- A small visible ring in a robot's chest that frames the camera and holds its window. 50 a year.
- Datum: a ledge in the chest shell, square to the lens axis; distances count outward from it.
- Shell: a Ø11.2 pocket stands on the ledge, which is open inside Ø9.2. On the axis the chest's surface lies about 6 out; above it the chest slopes back.
- Lens: tapers to Ø5.6 and ends 4 out; at the ledge it is still Ø7.2.
- Window: a clear disc, Ø7.7 x 1, put in from behind. A foam ring, Ø7.8 x 1.5, sits between it and the lens, which should press in by about 0.5.
- View: at least 75° must stay free.
- It is touched and wiped; it may stand out by 3 on the axis.

All of it is round, and 50 a year suit a lathe, so it is turned from grey ABS rod and needs no paint.

The stack sets the inside. The foam starts 0.5 behind the lens's tip, at 3.5, so the window lies from 5 to 6. A Ø8 bore runs in to a shoulder at 6, against which the window is bonded; it also clears the lens. In front of the shoulder a Ø4 opening hides the lens's rim. It is only 0.5 long and then widens at 45° a side to Ø7, because a straight hole to the front would cut into the view.

Outside, Ø11 leaves 0.1 all round for bonding in the pocket. A length of 8 brings the front about 2 mm proud of the chest on the axis, and a 1.5 mm radius rounds the edge that fingers and cloths meet.

The part in build123d (millimetres):

```python
"""Camera bezel."""

from build123d import *

BEZEL_D = 11
BEZEL_L = 8
APERTURE = 4
WINDOW_Z = 5
WINDOW_T = 1


def profile(*points, plane=Plane.XZ):
    """A polygon; a third number at a point chamfers that corner."""
    with BuildSketch(plane) as sketch:
        Polygon(*[p[:2] for p in points], align=None)
        for x, y, size in (p for p in points if len(p) > 2):
            chamfer(sketch.vertices().sort_by_distance((x, y, 0))[0], size)
    return sketch.sketch


rim, stop, seat = BEZEL_D / 2, APERTURE / 2, WINDOW_Z + WINDOW_T
with BuildPart() as piece:
    revolve(profile((4, 0), (rim, 0, 0.3), (rim, BEZEL_L), (stop + 1.5, BEZEL_L), (stop, BEZEL_L - 1.5), (stop, seat), (4, seat)), Axis.Z)
    fillet(piece.edges().group_by(Axis.Z)[-1].sort_by(SortBy.RADIUS)[-1], 1.5)

result = piece.part
```
